- Lifts a pool robot from the water, by hand or with a pole hook that takes a bar up to 20 mm wide.
- Datum: deck level, centreline, midway between axles; y forward (mm).
- It sits on the deck over four bosses with 3.4 mm pilot holes, at x ±52, y 95 and 113.
- It leaves the hood through two openings, 19 wide and 15.4 high, at x ±52.
- The body's nose at deck level is at y 129. Fingers need at least 25 mm ahead of it.
- The tracks reach y 178.8 and must touch a wall first.
- Load: 160 N forward, at the middle of the grip, with the robot hanging full of water.
- Sun, chlorinated water, wet hands. 30,000 a year.

The two openings and the finger room suggest a U: two legs under the hood and a bow across the nose. The bow's inner edge is at y 155, 26 mm ahead of the body, and its front at y 173, behind the tracks. Between the legs there are 86 mm for the hand.

The bar is 18 mm wide and 15 mm high, inside the hook's 20. Solid, it would sink and cool slowly, so it is a channel open below with 3 mm walls, moulded in ASA for the sun. Taken as a simple beam, the bow bends with 160 x 104/4 = 4,160 N mm. Its section modulus, less taper and radii, is about 560 mm³, which gives 7 MPa.

Cross ribs of 2 mm stiffen the channel's walls. They end 4 mm above its mouth, to keep their square edges away from the fingers. The upper edges have a 3 mm radius for the hand. Both lower edges of each wall have a 1 mm radius, since the fingers close round them and carry the robot there: square edges would press into the hand with up to 160 N. A flat of 1 mm is left under each wall. The radii run round the legs too, so that the mould parts in one plane, 1 mm up. Four 4.2 mm screws sit in wells above 3 mm floors and share the pull, 40 N each.

The part in CadQuery (millimetres):

```python
"""Handle. The bow at the nose, for the hand and the pole's hook."""

import math
import cadquery as cq

SIDES = (-1, 1)
WALL = 3
DRAFT = 0.6
LEAN = math.tan(math.radians(DRAFT))
LARGE_CLEAR = 4.6
HANDLE_X, HANDLE_W, HANDLE_H, HANDLE_Y, HANDLE_SCREW_Y = 52, 18, 15, 173, (95, 113)
BEND = 22


def peg(at, d, length):
    """A boss or core pin with draft: it starts at `at`, points down, and is d across at its tip."""
    return cq.Workplane(obj=cq.Solid.makeCone(d / 2 + length * LEAN, d / 2, length, cq.Vector(*at), cq.Vector(0, 0, -1)))


def handle_plan(less):
    w = HANDLE_W / 2 - less
    x, low, top = HANDLE_X, HANDLE_SCREW_Y[0], HANDLE_Y - HANDLE_W / 2
    bend_x, bend_y = x - BEND, top - BEND
    return (
        cq.Workplane("XY")
        .moveTo(-x - w, bend_y)
        .lineTo(-x - w, low)
        .tangentArcPoint((-x + w, low), relative=False)
        .lineTo(-x + w, bend_y)
        .tangentArcPoint((-bend_x, top - w), relative=False)
        .lineTo(bend_x, top - w)
        .tangentArcPoint((x - w, bend_y), relative=False)
        .lineTo(x - w, low)
        .tangentArcPoint((x + w, low), relative=False)
        .lineTo(x + w, bend_y)
        .tangentArcPoint((bend_x, top + w), relative=False)
        .lineTo(-bend_x, top + w)
        .tangentArcPoint((-x - w, bend_y), relative=False)
        .close()
    )


screws = [(s * HANDLE_X, y) for s in SIDES for y in HANDLE_SCREW_Y]
handle = (
    handle_plan(0)
    .extrude(HANDLE_H, taper=1)
    .faces(">Z")
    .edges()
    .fillet(3)
    .cut(handle_plan(WALL).extrude(HANDLE_H - WALL, taper=1))
    .faces("<Z")
    .edges()
    .fillet(1)  # both lower edges of each wall, on which the fingers carry the robot
)
for x, y in screws:
    handle = handle.union(peg((x, y, HANDLE_H - 1), 13.4, HANDLE_H - 1))

# ribs, which end above the fingers
rib_plane = cq.Workplane("XY").workplane(offset=HANDLE_H - 1)
rib_depth = HANDLE_H - 1 - 4
handle = handle.union(
    rib_plane.pushPoints([(x, HANDLE_Y - HANDLE_W / 2) for x in (-24, 0, 24)])
    .rect(2, HANDLE_W - 3)
    .extrude(-rib_depth, taper=DRAFT)
)
handle = handle.union(
    rib_plane.pushPoints([(s * HANDLE_X, 134) for s in SIDES])
    .rect(HANDLE_W - 3, 2)
    .extrude(-rib_depth, taper=DRAFT)
)

for x, y in screws:
    handle = handle.cut(peg((x, y, HANDLE_H + 1), 9, HANDLE_H + 1 - WALL))
handle = handle.cut(
    cq.Workplane("XY", origin=(0, 0, -1)).pushPoints(screws).circle(LARGE_CLEAR / 2).extrude(5)
)

result = handle
```
